- Sprays deionized water at spinning wafers, and also pulls the water manifold onto the bowl from inside. Eight per machine, 1,600 a year.
- Datum: the bowl's inner wall.
- The wall is 2 mm steel with a 9 mm hole. The manifold's M8 thread begins 3.6 mm behind the datum and is 10 mm deep.
- Pull on the manifold's gasket: 105 N for each nozzle.
- A pressed-in core spins the water. It is 4.08 mm across and 3 mm long, needs a step to stop on, and has a 1.8 mm stem toward the manifold.
- Flow: about 0.8 L/min at 1.15 bar, as a cone.
- The rotor passes 31 mm from the wall; keep 8 mm clear.
- 82 °C; hydrogen peroxide now and then. It must come out for cleaning.

It is a hollow screw with a spray tip, turned from PVDF rod, which stands hot deionized water and peroxide. The tip and orifice follow in a second chucking, and the hexagon is milled last.

- The M8 stem is 12 mm long, of which about 8 mm lies in the manifold. At the thread's root, round the 4 mm bore, about 20 mm² carry 105 N: 5 MPa.
- An 11 mm shoulder bears round the 9 mm hole.
- The 4 mm bore grips the core by 0.08 mm and ends in a step to 3.5 mm, where the core stops. The small chamber beyond lets the water spin before it leaves.
- Orifice 1.6 mm: 2.0 mm² × 15.2 m/s × 0.45 = 0.82 L/min. The coefficient of 0.45 is to be tested.
- A 12 mm hexagon, 7 mm long, takes a spanner from inside the bowl.
- It stands 21 mm in, which leaves 10 mm to the rotor.

CAD program (CadQuery, mm):

```python
"""Nozzle. Screwed from inside the bowl into the manifold, which it draws onto the gasket; it sprays toward -z."""

import math

import cadquery as cq

M8 = (8, 1.25)
NOZZLE_D, NOZZLE_AF, NOZZLE_STEM, ORIFICE = 11, 12, 12, 1.6  # eight pass 6.6 L/min at 1.15 bar, with a discharge coefficient of 0.45; tubes and valves take 0.85 bar more
NOZZLE_NECK, NOZZLE_FLATS, NOZZLE_TIP = 9, 7, 5
NOZZLE_BORE = 4
SWIRL_ROOM = (3.5, 2)

seat, tip = NOZZLE_NECK + NOZZLE_FLATS, NOZZLE_NECK + NOZZLE_FLATS + NOZZLE_TIP

body = (
    cq.Workplane("XZ")
    .polyline([
        (NOZZLE_D / 2, 0), (NOZZLE_D / 2, -seat), (3, -tip), (0, -tip), (0, NOZZLE_STEM),
        (M8[0] / 2 - 0.8, NOZZLE_STEM), (M8[0] / 2, NOZZLE_STEM - 0.8), (M8[0] / 2, 0),
    ])
    .close()
    .revolve(360, (0, 0, 0), (0, 1, 0))
)

flats = (
    cq.Workplane("XY", origin=(0, 0, -seat))
    .polygon(6, NOZZLE_AF / math.cos(math.pi / 6))
    .extrude(NOZZLE_FLATS)
)

# ending in the drill's point
swirl_d, swirl_depth = SWIRL_ROOM
swirl_room = (
    cq.Workplane("XZ", origin=(0, 0, -seat))
    .polyline([(0, 0), (swirl_d / 2, 0), (swirl_d / 2, -swirl_depth), (0, -swirl_depth - 0.3 * swirl_d)])
    .close()
    .revolve(360, (0, 0, 0), (0, 1, 0))
)

nozzle = (
    body.union(flats)
    .faces(">Z").workplane().hole(NOZZLE_BORE, NOZZLE_STEM + seat)
    .cut(swirl_room)
    .faces(">Z").workplane().hole(ORIFICE)
)

result = nozzle
```
